One shaft swings the three earthing blades of a 10 kV switch together, driven by a crank at its end.

- Datum: outer face of the drive crank's hub. All distances run along the shaft.
- Bearings: two bronze bushes of 20 mm bore, at 32.5 to 57.5 and 719.6 to 744.6 mm.
- Drive crank: hub 0 to 32, cross hole of 6 mm at 20.
- Three blade cranks: hubs of 20 mm bore, cross holes of 6 mm at 211.5, 411.5 and 611.5.
- Seen from the drive end, the drive crank stands 12° anticlockwise of the blade cranks. All hubs have their cross hole square to the arm.
- Loads: 69 N·m of torque; across, 1.6 kN from a rod 4 mm beyond the datum, and 430 N at any one blade crank.
- Swing 95°, by hand. The shaft may shift endways by about 1 mm.
- It is pushed in from the drive end.
- Damp, −40 to +40 °C; 200 a year.

Because the shaft is threaded through everything from one end, it has no shoulders: a plain bar, 760 mm long, ground to 19.9 mm. That leaves 0.1 mm of play in the bushes, and small chamfers lead it in.

Cross pins carry the torque, so there are four 6 mm holes for the cranks. The one for the drive crank is turned by 12° against the other three. The angle between the cranks is thus set by drilling, and all hubs can be alike.

A fifth hole, at 748 mm, takes a pin that acts as a collar. It runs 0.5 mm outside the far bush, and with the drive hub at the other end it holds the shaft endways.

The pins press hardest at the shaft's surface: 6 × 69,000 / (6 × 19.9²) = 174 MPa. If one blade sticks, the shaft bends most at its middle cross hole: 430 × 662 / 4 / 410 mm³ = 174 MPa. The rod's pull on the overhanging end adds about 55 MPa there. I chose C45, which yields above 300 MPa, and zinc it against the damp.

CAD program (CadQuery, mm):

```python
"""Earth shaft."""

import cadquery as cq

STOUT = 3.04
PLAY = 0.5
BLADE_T = 6
HV_Y = 1775
HV_POLE = 200
POLE_Y = [HV_Y + (k - 1) * HV_POLE for k in range(3)]
FRAME_HALF = 350
HV_SHAFT_D = 20
SHAFT_PLAY = 0.1
BUSH_FLANGE = 3
CRANK_LONG = 32
CRANK_PIN = 20
CRANK_Y = HV_Y - FRAME_HALF - STOUT - BUSH_FLANGE - PLAY - CRANK_LONG
SHAFT_COLLAR = HV_Y + FRAME_HALF + STOUT + BUSH_FLANGE + PLAY + 3 - CRANK_Y
HV_SHAFT_LONG = 760
EARTH_CRANK_ANGLE = 78


def holes(heights, d):
    """Pin holes along Y, right through the shaft at these heights."""
    return (
        cq.Workplane("XZ")
        .pushPoints([(0, z) for z in heights])
        .circle(d / 2)
        .extrude(HV_SHAFT_D, both=True)
    )


lead = EARTH_CRANK_ANGLE - 90
crank_y = BLADE_T / 2

pins = [y + crank_y + CRANK_PIN - CRANK_Y for y in POLE_Y] + [SHAFT_COLLAR]

result = (
    cq.Workplane("XY")
    .circle((HV_SHAFT_D - SHAFT_PLAY) / 2)
    .extrude(HV_SHAFT_LONG)
    .edges("%CIRCLE")
    .chamfer(0.4)
    .cut(holes([CRANK_PIN], 6).rotate((0, 0, 0), (0, 0, 1), lead))
    .cut(holes(pins, 6))
)
```
